- Keeps a robot's harness off the fast inner shaft of a hollow gear.
- Datum: the deck of the turntable, measured downward. The sleeve turns with the deck.
- Deck: a hole 36 across with a 1 mm chamfer, and two M3 threads on a 46 circle.
- Gear shaft and pulley: bore 36, from 11.5 to 90 below the deck, turning at up to 3,800 rpm. The heads of the pulley's six M4 screws stand out below it, to 94.
- Harness: a greased bundle 18 across that twists inside as the joint swings 170° each way.
- Needed: 1,500 yearly.

The harness rubs on this part all its life, so it is acetal, which is slippery and wears slowly. A flanged tube of this kind moulds in one shot.

The tube is 35 across under the flange and reaches 98 down, 8 past the pulley and 4 past its screw heads, so no strand can touch a turning edge. It tapers by 0.6° a side to leave the mould. The gap to the spinning bore therefore grows from about 0.6 at the top to 1.4 at the bottom, where a long tube sways most.

With a 2.2 wall the bore is still over 28 at its narrow end, ample for an 18 mm bundle that swells as it twists. The upper mouth is rounded at 3.4 so that the strands bend over a smooth edge. A 1.2 fillet strengthens the root of the flange and lies in the chamfer of the deck's hole.

The part in FreeCAD (millimetres):

```python
"""J1 sleeve."""

import math

import FreeCAD as App
import Part
from FreeCAD import Vector

CLEAR = {3: 3.4, 4: 4.5, 5: 5.5, 6: 6.6, 8: 9}

DECK = 256
SLEEVES = {"J1": (35, 2.2, DECK - 158, 54, 46), "J4": (20.3, 1.2, 76, 37, 30)}  # tube, wall, length, flange, bolt circle
SLEEVE_FLANGE, SLEEVE_DRAFT = 2.5, math.tan(math.radians(0.6))
SLEEVE_ROOT = {"J1": 1.2, "J4": 0.7}  # the fillet under the flange; the bore's mouth is rounded by one wall more


def rounded_polygon(points):
    """A face through corners (u, v) or (u, v, radius)."""
    corners = [Vector(c[0], 0, c[1]) for c in points]
    ends, arcs = [], []
    for i, c in enumerate(points):
        p = corners[i]
        if len(c) == 2:
            ends.append((p, p))
            arcs.append(None)
            continue
        r = c[2]
        back = (corners[i - 1] - p).normalize()
        ahead = (corners[(i + 1) % len(corners)] - p).normalize()
        half = back.getAngle(ahead) / 2
        first = p + back * (r / math.tan(half))
        last = p + ahead * (r / math.tan(half))
        middle = p + (back + ahead).normalize() * (r / math.sin(half) - r)
        ends.append((first, last))
        arcs.append(Part.Arc(first, middle, last).toShape())

    edges = []
    for i, arc in enumerate(arcs):
        if arc:
            edges.append(arc)
        edges.append(Part.LineSegment(ends[i][1], ends[(i + 1) % len(ends)][0]).toShape())
    return Part.Face(Part.Wire(edges))


def sleeve_outlines(joint):
    """Outside and bore of the tube that shields the cables from a hollow gear's fast input; its flange stands on z = 0."""
    tube, wall, long, flange, _ = SLEEVES[joint]
    tip = tube / 2 - long * SLEEVE_DRAFT
    outside = [(tip, -long), (tube / 2, 0, SLEEVE_ROOT[joint]), (flange / 2, 0), (flange / 2, SLEEVE_FLANGE)]
    return outside, [(tube / 2 - wall, SLEEVE_FLANGE, SLEEVE_ROOT[joint] + wall), (tip - wall, 1 - long), (tip - wall / 2, -long)]


joint = "J1"

outside, bore = sleeve_outlines(joint)
sleeve = rounded_polygon(outside + bore).revolve(Vector(0, 0, 0), Vector(0, 0, 1), 360)
circle = SLEEVES[joint][4]
for x in (circle / 2, -circle / 2):
    sleeve = sleeve.cut(Part.makeCylinder(CLEAR[3] / 2, SLEEVE_FLANGE + 1, Vector(x, 0, -0.5)))

result = sleeve
Part.show(result)
```
